Design the foot that joins a clamp's column to a steel welding table, standing over a 16.2 mm hole and pulled down by an M10 bolt with 25 kN of preload, which enters up to 14 mm from the table face. The column is a flat bar 7.5 mm thick and 19 mm wide, its edges rounded to a 9.5 mm radius about its axis; it needs 19 mm of seat, 0.5 mm of clearance to the bolt's end, and a 4 x 28 mm spring pin that crosses it 5 mm from its end at 45° to its flat faces. The clamp pulls up with 2.5 kN at 89.5 mm from the common axis, the foot must stay within 20 mm of that axis so that work can stand close, and 5,000 are needed a year for damp workshops.

Adding up the axis gives the length: 14 mm of bolt, 0.5 of clearance and 19 of seat make 33.5 mm. Because the bar's edges lie on a circle, the seat can be a bored socket, turned in the same chucking as the outside. At 19.15 mm it is a slip fit, so the pin holes can be lined up.

The socket is 20 mm deep, and the bar's end clears the 0.8 mm radius at its bottom.

The outside is 31.5 mm. The foot pivots on its far edge, 15.15 mm out, so the bolt sees 2,500 × (89.5 + 15.15) / 15.15 = 17.3 kN, below its preload. That diameter also leaves 6.2 mm of wall round the socket, where the bar's edges pry at the mouth. I estimate 600 MPa there, so the steel is 42CrMo4, toughened after machining and zinc plated.

The M10 hole runs through into the socket, which lets the tap run out.

The model, in OpenSCAD:

```openscad
// Plug, drawn upside down: z = 0 at the socket's mouth, and the table face is at z = plug_l.

$fn = 96;

plug_d = 31.5;
plug_l = 33.5;
plug_chamfer = 0.6;
mouth_chamfer = 0.5;
socket_d = 19.15;  // slip fit on the rail's edges, so that the pin's holes can be lined up
socket_l = 20;
socket_r = 0.8;
pin_d = 4;
pin_z = 14;
pin_angle = 45;
bolt_d = 10;
eps = 0.01;

module body() {
    r = plug_d / 2;
    rotate_extrude()
        polygon([
            [0, 0],
            [r - plug_chamfer, 0],
            [r, plug_chamfer],
            [r, plug_l - plug_chamfer],
            [r - plug_chamfer, plug_l],
            [0, plug_l]
        ]);
}

// Blind socket with a chamfered mouth and a filleted floor
module socket() {
    r = socket_d / 2;
    rotate_extrude()
        polygon(concat(
            [[0, -eps], [r + mouth_chamfer + eps, -eps], [r, mouth_chamfer]],
            [for (i = [0:16])
                let (a = 90 * i / 16)
                [r - socket_r + socket_r * cos(a), socket_l - socket_r + socket_r * sin(a)]],
            [[0, socket_l]]
        ));
}

difference() {
    body();
    socket();

    // Bolt hole
    translate([0, 0, socket_l - 1])
        cylinder(d = bolt_d, h = plug_l - socket_l + 2);

    // Pin hole, through both walls
    translate([0, 0, pin_z])
        rotate([0, 90, -pin_angle])
            cylinder(d = pin_d, h = plug_d + 2, center = true);
}
```
